This sheet carries the fuel valves and electrics inside an exhaust gas abatement unit. From the unit's middle, x runs along it and y towards the operator. It lies on rails reaching y ±228.5 and on bearers at x −245 and 300, and slides in between posts 763 mm apart. The rails have M4 threads at x 0, ±350, y ±216. The chamber's M6 bolts pass into the bearers at y ±30. M8 anchor bolts at (±360, ±95), below, are tightened from above. The sheet's earth wire goes to an M4 stud, welded on top at (355, −185).

These need M4 threads, and nobody can reach underneath:

- shields: x −148, −8, 132; y ±64
- two 2.4 kg transformers: x −273, −157, −133, −17; y −185, −125
- draught switch: x −367; y −168, −132
- electrical plate: x 70, 110, 280, 320; y −160
- panel switch: x 18, 38; y −195
- fuel valves: x −148, −90; y 99, 161

Make 100 a year.

Everything on this floor is screwed down from above, so the sheet has to bring its own threads. Two millimetres of steel holds fewer than three M4 threads (2 / 0.7), so 26 holes of 5.4 mm take clinch nuts, pressed in from below.

It is a flat piece of DC01, laser-cut and powder coated. Rails and bearers support it, so it needs no folds. At 2 mm it is 2.4 times as stiff as at 1.5 mm, which helps under the two transformers. The earth stud is a part of its own: it is welded on before coating and masked, because powder would insulate it.

The outline is 760 × 453 mm. That leaves 1.5 mm to the posts at each end, so it slides in, and keeps it 2 mm inside the rails' outer faces, clear of the side panels.

Six 5 mm holes give the M4 screws into the rails some play. The chamber's bolts pass through 8 mm holes into the bearers, so the chamber doesn't hang on the sheet. Four 24 mm holes let a socket down to the anchor bolts.

The part in build123d (millimetres):

```python
"""Floor."""

from build123d import *

CLINCH_HOLE = {4: 5.4, 5: 6.4}
DEPTH = 457
TUBE = 25
SADDLE_BOLT_Y = 30
PLATE = 2
PANEL_HOLE = 5  # wide for M4, over a frame that is drilled after welding
SIDE_Y = DEPTH / 2
RAIL_Y = SIDE_Y - TUBE / 2
PANEL_DEEP = 453
PANEL_R = 2
FLOOR_LONG = 760
FLOOR_SCREW_X = [-350, 0, 350]
FLOOR_SCREWS = [(x, y) for y in (-RAIL_Y, RAIL_Y) for x in FLOOR_SCREW_X]
ANCHORS, ANCHOR_ACCESS = [(x, y) for x in (-360, 360) for y in (-95, 95)], 24  # M8 holding-down bolts, and the holes over them for a socket
FOOT_X = -245
SADDLE_X = 300
SADDLE_FLOOR_HOLE = 8
LARGE_CORNER = 16
SUPPLY_X = -332
TRAIN_Y = 130
STRAINER_X, STRAINER_LONG, REGULATOR_LONG, TEE_LONG, NIPPLE = SUPPLY_X + LARGE_CORNER, 33, 60, 50, 8
REGULATOR_X = STRAINER_X + STRAINER_LONG + REGULATOR_LONG / 2
TEE_X = REGULATOR_X + (REGULATOR_LONG + TEE_LONG) / 2
BODY_LONG = 50
BODY_SCREW_Y = 31
SEATS_X = [TEE_X + (TEE_LONG + BODY_LONG) / 2 + k * (BODY_LONG + NIPPLE) for k in range(2)]
TRANSFORMER_X, TRANSFORMER_Y, TRANSFORMER_GRID = (-215, -75), -155, (116, 60)
AIRFLOW_AT, INTERLOCK_AT = (-335, -150), (28, -195)
AIRFLOW_HOLES = [(-32, -18), (-32, 18)]
SHIELD_X = -8
SHIELD_Y = 64
SHIELD_SCREWS = (-140, 0, 140)
BACK_X = 195
BACK_Y = -108
BACK_SCREWS = (-125, -85, 85, 125)
BACK_FOOT = 52
CUT = Mode.SUBTRACT
SHIELD_FEET = [(SHIELD_X + x, side * SHIELD_Y) for side in (-1, 1) for x in SHIELD_SCREWS]
TRANSFORMER_FEET = [(x + i * TRANSFORMER_GRID[0] / 2, TRANSFORMER_Y + k * TRANSFORMER_GRID[1] / 2) for x in TRANSFORMER_X for i in (-1, 1) for k in (-1, 1)]
AIRFLOW_FEET = [(AIRFLOW_AT[0] + x, AIRFLOW_AT[1] + y) for x, y in AIRFLOW_HOLES]
BACK_FEET = [(BACK_X + x, BACK_Y - BACK_FOOT) for x in BACK_SCREWS]
INTERLOCK_FEET = [(INTERLOCK_AT[0] + x, INTERLOCK_AT[1]) for x in (-10, 10)]
BODY_FEET = [(x, TRAIN_Y + side * BODY_SCREW_Y) for x in SEATS_X for side in (-1, 1)]
FLOOR_NUTS = SHIELD_FEET + TRANSFORMER_FEET + AIRFLOW_FEET + BACK_FEET + INTERLOCK_FEET + BODY_FEET
SADDLE_FEET = [(x, side * SADDLE_BOLT_Y) for x in (FOOT_X, SADDLE_X) for side in (-1, 1)]


def holes(places, d):
    """Round holes in the open sketch."""
    with Locations(*places):
        Circle(d / 2, mode=CUT)


with BuildPart() as floor:
    with BuildSketch():
        RectangleRounded(FLOOR_LONG, PANEL_DEEP, PANEL_R)
        holes(FLOOR_SCREWS, PANEL_HOLE)
        holes(SADDLE_FEET, SADDLE_FLOOR_HOLE)
        holes(ANCHORS, ANCHOR_ACCESS)
        holes(FLOOR_NUTS, CLINCH_HOLE[4])
    extrude(amount=PLATE)

result = floor.part
```
